A small locking catch on a pair of pruning shears swings about this piece, which also keeps it pressed down so that it stays where the thumb leaves it. With the lever's front face as Z = 0, the lever is 4 mm thick behind it and has a 3.1 mm hole; in front lie a disc spring with a 4.2 mm bore, which gives its 100 N at a height of 0.4 mm, and then the catch, 1.5 mm thick with a 4.2 mm hole. The joint must last outdoors and be closed with a small bench press, and 200,000 are made a year.

The spring's force depends on its height, so that height must not depend on how hard the rivet is set. A shoulder takes care of this: it is 4 mm in diameter and 0.4 + 1.5 = 1.9 mm high, and it bottoms on the lever. The catch and the spring turn freely on it, with 0.2 mm of play.

The head is 5.5 mm wide, enough to hold the catch under its 4.2 mm hole's rim, and only 1.4 mm high, with a rounded edge for the thumb. A 3 mm shank goes through the lever, and its tail is set behind into a 4.5 mm button, 1.2 mm high.

C10C steel is cold headed and stays soft enough to set in a bench press. Zinc plating protects it from rain.

CAD program (CadQuery, mm):

```python
"""Catch rivet."""

import cadquery as cq

STRIP = 4
RIVET_HEAD_D, RIVET_HEAD_H, RIVET_HEAD_R = 5.5, 1.4, 0.9
RIVET_D = 3
TAIL_D = 4.5
TAIL_H = 1.2
TAIL_R = 0.8
STUD_D = 4
CATCH_DISC_H = 0.4
CATCH_T = 1.5
STACK_H = CATCH_DISC_H + CATCH_T
CATCH_RIVET = [(0, -STRIP - TAIL_H), (TAIL_D / 2, -STRIP - TAIL_H), (TAIL_D / 2, -STRIP), (RIVET_D / 2, -STRIP), (RIVET_D / 2, 0), (STUD_D / 2, 0),
               (STUD_D / 2, STACK_H), (RIVET_HEAD_D / 2, STACK_H), (RIVET_HEAD_D / 2, STACK_H + RIVET_HEAD_H), (0, STACK_H + RIVET_HEAD_H)]

result = (
    cq.Workplane("XZ")
    .polyline(CATCH_RIVET)
    .close()
    .revolve(360, (0, 0, 0), (0, 1, 0))
    .faces("<Z")
    .edges()
    .fillet(TAIL_R)
    .faces(">Z")
    .edges()
    .fillet(RIVET_HEAD_R)
)
```
